A 13.5 kg blower running at 2,750 rpm stands in the foot of a steel cabinet on four rubber mounts. We need the support under each pair of mounts; two supports make a set, so 600 a year.

Take the top of the cabinet's floor sheet as datum. That sheet is 1 mm stainless. The mounts' undersides must sit 22 above it. Each pair is 110 apart, in line across the cabinet, which is 268 deep inside. A mount is 20 across and has an M6 stud 18 long pointing down. The mounts are fitted through an opening in the cabinet's wall, from above only; no spanner gets underneath.

The more heavily loaded support carries about 70 N at rest, plus what shake the rubber lets through. The air here has passed only a coarse prefilter.

The load is small; access decides the shape. I use a short channel, web up and legs down, laser-cut and folded from 2 mm stainless 304, which welds to the cabinet's floor without a change of material.

It is 22 high, so the web's top is the mounts' seat. The studs reach 18 down and end 4 above the floor sheet. Two holes of 8.7 in the web, 110 apart, take M6 clinch nuts on the underside, so each mount is simply screwed in from above.

At 140 long, the channel goes 15 past each stud and carries the whole 20 mm foot of a mount. The legs stand 60 apart and bring the load into the thin floor along two lines of 140, where a post would press on one spot.

CAD program (build123d, mm):

```python
"""Fan rail. z = 0 is the web's top, where the mounts sit; the legs end on the cabinet's floor sheet, at z = -22."""

from build123d import *

PLINTH = 55
T = 1
LONG_BEND, LONG_R = 1200, 3  # bends longer than the first have the second as inside radius
SEAL = 2
CLINCH_HOLE = {4: 5.4, 5: 6.4, 6: 8.7}
WALL_FOOT = PLINTH + SEAL
DECK = 496  # underside of the sheet over the blower, from the ground
OUTLET_Y = 154
OUTLET_T = 2
CONNECTOR_H = 60
FAN_Y = DECK - CONNECTOR_H - OUTLET_T - OUTLET_Y
FAN_FOOT = 172
FAN_BASE_T = 3
MOUNT_GRID = (410, 110)
MOUNT_EDGE = 15
MOUNT_H = 25
RAIL_TOP, RAIL_T = FAN_Y - FAN_FOOT - FAN_BASE_T - MOUNT_H, 2
CUT = Mode.SUBTRACT


def row(pitch, count):
    return [(k - (count - 1) / 2) * pitch for k in range(count)]


def folded(points, t, plane=Plane.XY, radii=None):
    """Section of bent sheet: one face follows the points, the metal lies on their left, inside radii are t unless given."""
    face = [Vector(p) for p in points]
    ways = [(b - a).normalized() for a, b in zip(face, face[1:])]
    left = [Vector(-w.Y, w.X) for w in (ways[0], *ways, ways[-1])]
    back = [p + (a + b) * t / (1 + a.dot(b)) for p, a, b in zip(face, left, left[1:])]
    with BuildSketch(plane) as section:
        with BuildLine():
            for side, corners in ((1, face), (-1, back)):
                at = corners[0]
                for corner, a, b, r in zip(corners[1:], ways, ways[1:], radii or [t] * len(ways)):
                    turn = a.cross(b).Z
                    reach = (r + t if turn * side > 0 else r) * abs(turn) / (1 + a.dot(b))
                    Line(at, corner - a * reach)
                    at = TangentArc(corner - a * reach, corner + b * reach, tangent=a) @ 1
                Line(at, corners[-1])
            Line(face[0], back[0])
            Line(face[-1], back[-1])
        make_face()
    return section.sketch


def channel(length, w, h, t):
    """A channel along y with its web on z = 0 and its legs up."""
    points = [(-w / 2, h), (-w / 2, 0), (w / 2, 0), (w / 2, h)]
    with BuildPart() as bent:
        extrude(folded(points, t, Plane.XZ, [LONG_R if length > LONG_BEND else t] * 2), length / 2, both=True)
    return bent.part


def pierce(points, d, plane=Plane.XY, reach=5):
    """Round holes through the sheet that lies at the plane."""
    with BuildSketch(plane) as holes:
        with Locations(*points):
            Circle(d / 2)
    extrude(holes.sketch, reach, both=True, mode=CUT)


with BuildPart() as rail:
    add(channel(MOUNT_GRID[1] + 2 * MOUNT_EDGE, 60, RAIL_TOP - WALL_FOOT - T, RAIL_T), rotation=(180, 0, 0))
    pierce([(0, y) for y in row(MOUNT_GRID[1], 2)], CLINCH_HOLE[6])

result = rail.part
```
